Between a small DC motor and the gears of a 25 mm gearbox sits this part, 6,000 a year; heights are from the motor's face, with x and y from its axis. The motor has a 6.35 mm boss 1.7 mm high and two M2.5 threads 17 mm apart at 117° from x, which take only 2 mm of a 4 mm screw. Two gear pins of 1.97 mm at x = 6, y = ±3.2 mm end at 1 mm height, gears of 4.68 mm tip radius turn on them from 3.2 mm up to 7.4 mm, a sleeve of 24 mm bore stands at 6.5 mm, and two M2 screws at 9 mm radius, 82° from x, come down to 2.9 mm and draw the gearbox together.

The part is a cup of die-cast zinc. The motor's seat, pin holes and threads are machined in one set-up, so that the motor's pinion meshes at the right distance.

The floor is 2 mm thick, which leaves 2 mm of a 4 mm screw for the motor. Bosses 1.2 mm high carry the gears at 3.2 mm. Each pin stands 2.2 mm deep in its hole and is supported over 1.6 mm of that, as the hole's countersink and the chamfer on the pin's end take 0.3 mm each.

The gears reach 11.5 mm from the axis, but the room's general radius is 11.1 mm. The wall is therefore hollowed round both pins with 0.2 mm to spare, which leaves 0.7 mm of metal, and 0.5 mm at the chamfered edge. A 1 mm spigot centres the sleeve. It is cut away beyond x = 7.2 mm, where the gears would leave it under 0.2 mm thick in places. Two ribs inside the wall hold the M2 threads, each with a countersunk mouth to lead the screw in.

CAD program (build123d, mm):

```python
"""Rear housing."""

from math import asin, cos, degrees, radians, sin, tan
from build123d import *

BOX_D = 25
REAR_T = 6.5
SEAM, DRAFT = 0.2, 1
SPIGOT_D = 23.8
SPIGOT_H = 1
REAR_FLOOR, REAR_ROOM_R, CORE_DRAFT, ROOT_R = 2, 11.1, 1.5, 0.35
WHEEL_ROOM, SPIGOT_END = 0.2, 7.2  # the rear housing's wall and spigot give way to the first two wheels
STUD_D = 4
STUD_H = 1.2
TIE_BOSS_D = 4.3
TIE_R = 9
TIE_ANGLE = 82
TIE_D = 2
TIE_MOUTH = 2.8
PIN_BORE = 2
END_PLAY = 0.1
LEAD_IN = 0.3
MODULE = 0.4
SHIFT = 0.3
Z_MOTOR = 12
Z_WHEEL = 22
Z_PINION = 10
PIN_R = MODULE * (Z_MOTOR + Z_WHEEL) / 2
PIN_ANGLE = degrees(asin(MODULE * (Z_PINION + Z_WHEEL) / 4 / PIN_R))
WHEEL_TIP_R = MODULE * (Z_WHEEL / 2 + 1 - SHIFT)
MOTOR_PITCH = 17
MOTOR_SCREW_ANGLE = 117
MOTOR_CLEAR = 2.7
NOSE_SEAT = 6.4
UP = (Align.CENTER, Align.CENTER, Align.MIN)


def polar(r, angle):
    return r * cos(radians(angle)), r * sin(radians(angle))


def pair(r, angle):
    return [polar(r, angle), polar(r, angle + 180)]


PIN_A, PIN_B = polar(PIN_R, PIN_ANGLE), polar(PIN_R, -PIN_ANGLE)
TIES = pair(TIE_R, TIE_ANGLE)
MOTOR_HOLES = pair(MOTOR_PITCH / 2, MOTOR_SCREW_ANGLE)


def section(points):
    """A half section (radius, height), to be revolved about z."""
    with BuildSketch(Plane.XZ) as half:
        with BuildLine():
            Polyline(*points, close=True)
        make_face()
    return half.sketch


def cast_rear_housing(core_d):
    """The casting: a cup that stands on the motor's face, z = 0."""
    r, top = BOX_D / 2, REAR_T + SPIGOT_H
    rise, lean = top - REAR_FLOOR, tan(radians(DRAFT))
    with BuildPart() as casting:
        revolve(section([(core_d / 2, 0), (r - 2 * SEAM, 0), (r - REAR_T * lean, 2 * SEAM), (r, REAR_T - SEAM), (r - SEAM, REAR_T), (SPIGOT_D / 2, REAR_T),
                         (SPIGOT_D / 2, top - LEAD_IN), (SPIGOT_D / 2 - LEAD_IN, top), (core_d / 2 + top * lean, top)]), Axis.Z)
        with Locations((SPIGOT_END, 0, REAR_T)):
            Box(r, BOX_D, SPIGOT_H, align=(Align.MIN, Align.CENTER, Align.MIN), mode=Mode.SUBTRACT)
        with BuildSketch(Plane.XY.offset(REAR_FLOOR)) as room:  # wider at the wheels, and narrower at the closing screws' bosses
            Circle(REAR_ROOM_R)
            with Locations(PIN_A, PIN_B):
                Circle(WHEEL_TIP_R + WHEEL_ROOM)
            with PolarLocations(REAR_ROOM_R, 2, TIE_ANGLE):
                SlotCenterToCenter(2 * (REAR_ROOM_R - TIE_R), TIE_BOSS_D, mode=Mode.SUBTRACT)
            fillet([v for v in room.vertices() if abs(Vector(v).length - REAR_ROOM_R) < END_PLAY and v.X > -TIE_R], 2 * ROOT_R)
        extrude(amount=rise, taper=-DRAFT, mode=Mode.SUBTRACT)
        with Locations(*[(*at, REAR_FLOOR) for at in (PIN_A, PIN_B)]):
            Cone(STUD_D / 2 + STUD_H * tan(radians(CORE_DRAFT)), STUD_D / 2, STUD_H, align=UP)
        fillet(casting.faces().filter_by(Plane.XY).sort_by(Axis.Z)[1].edges().filter_by(lambda edge: edge.position_at(0).length > NOSE_SEAT * 0.7), ROOT_R)
    return casting.part


with BuildPart() as housing:
    add(cast_rear_housing(NOSE_SEAT - 1))
    Hole(NOSE_SEAT / 2)
    with Locations(*MOTOR_HOLES):
        Hole(MOTOR_CLEAR / 2)
    with Locations(*[(*at, REAR_T + SPIGOT_H) for at in TIES]):  # the mouth leads the screw into its thread
        CounterSinkHole(TIE_D / 2, TIE_MOUTH / 2, counter_sink_angle=90)
    with Locations(*[(*at, REAR_FLOOR + STUD_H) for at in (PIN_A, PIN_B)]):
        CounterSinkHole(PIN_BORE / 2, PIN_BORE / 2 + LEAD_IN, counter_sink_angle=90)

result = housing.part
```
